Please design the half-cap that closes a glove finger. Two alike, one turned over, make a fingertip; they meet at the finger's mid-height.

All lengths run from the end joint's axis toward the tip. The bare fingertip is 17.6 mm wide and 13.6 mm high, and ends at 24.3 mm. A cloth sleeve comes from behind. Its bore is 19 by 15 mm with 6.5 mm corners; it ends at 11 mm and is to be sewn over your part. A small nylon saddle sits on top, with two stitches at 8.5 mm, through both cloths, and two at 15 mm, all 7.2 mm from the middle.

A rubber ring pulls that saddle back toward the hand with up to 10 N, and the cap must not slide. The joint bends by 70 degrees, and the glove is washed by hand. Yearly need: 300.

A cap that hooks over the end of the finger can't be pulled back, so the closed end takes the ring's 10 N. Over the bore's 195 mm² that is about 0.05 MPa on the fingertip.

The material is 1 mm power knit, heat-set on a last of half a fingertip and trimmed. Setting gives the rounded end without darts.

- **Section:** 19 by 15 mm outside, to fill the sleeve's bore. Inside it is 17 by 13 mm, 0.3 mm a side smaller than the finger, so that the knit sits tight.
- **Length:** from 6 to 25 mm past the joint. The first 5 mm lie under the sleeve as a sewn lap, and the cloth stays clear of the joint.
- **End:** its outer edge is rounded to 6 mm.

The cut is flat at mid-height, so the same piece serves as back and palm side.

The part in CadQuery (millimetres):

```python
"""Fingertip panel."""

import cadquery as cq

KNIT = 1.0  # polyester-elastane power knit, which stretches to twice its length and keeps a heat-set shape
THIN = 0.5  # pockets, side gussets, silicone grip bands
LAP = 5  # cross seams are lapped, and sewn while the cloth lies open
FINGER = (25, 21, 9.5)  # width, height, corner
END_SLEEVE = 11  # it reaches so far past the end joint


def oval(size, inset=0.0):
    """A digit's section on the YZ plane, set in from the sleeve's outside."""
    width, height, corner = size
    return (
        cq.Sketch()
        .rect(width - 2 * inset, height - 2 * inset)
        .vertices()
        .fillet(corner - inset)
        .reset()
    )


def lapped(size, laps=1):
    """The section inside so many laps."""
    width, height, corner = size
    return width - 2 * laps * KNIT, height - 2 * laps * KNIT, corner - laps * KNIT


def tip_form(size, length, inset, start):
    corner = size[2]
    return (
        cq.Workplane("YZ", origin=(-start, 0, 0))
        .placeSketch(oval(size, inset))
        .extrude(-(length - inset - start))
        .faces("<X")
        .edges()
        .fillet(corner - inset - THIN)
    )


size = lapped(FINGER, 3)
length = 25
start = END_SLEEVE - LAP  # where the tip panels begin, from the end joint toward the tip

upper_half = cq.Workplane("XY").box(4 * length, 4 * length, 2 * length, centered=(True, True, False))

result = (
    tip_form(size, length, 0, start)
    .cut(tip_form(size, length, KNIT, start))
    .intersect(upper_half)
)
```
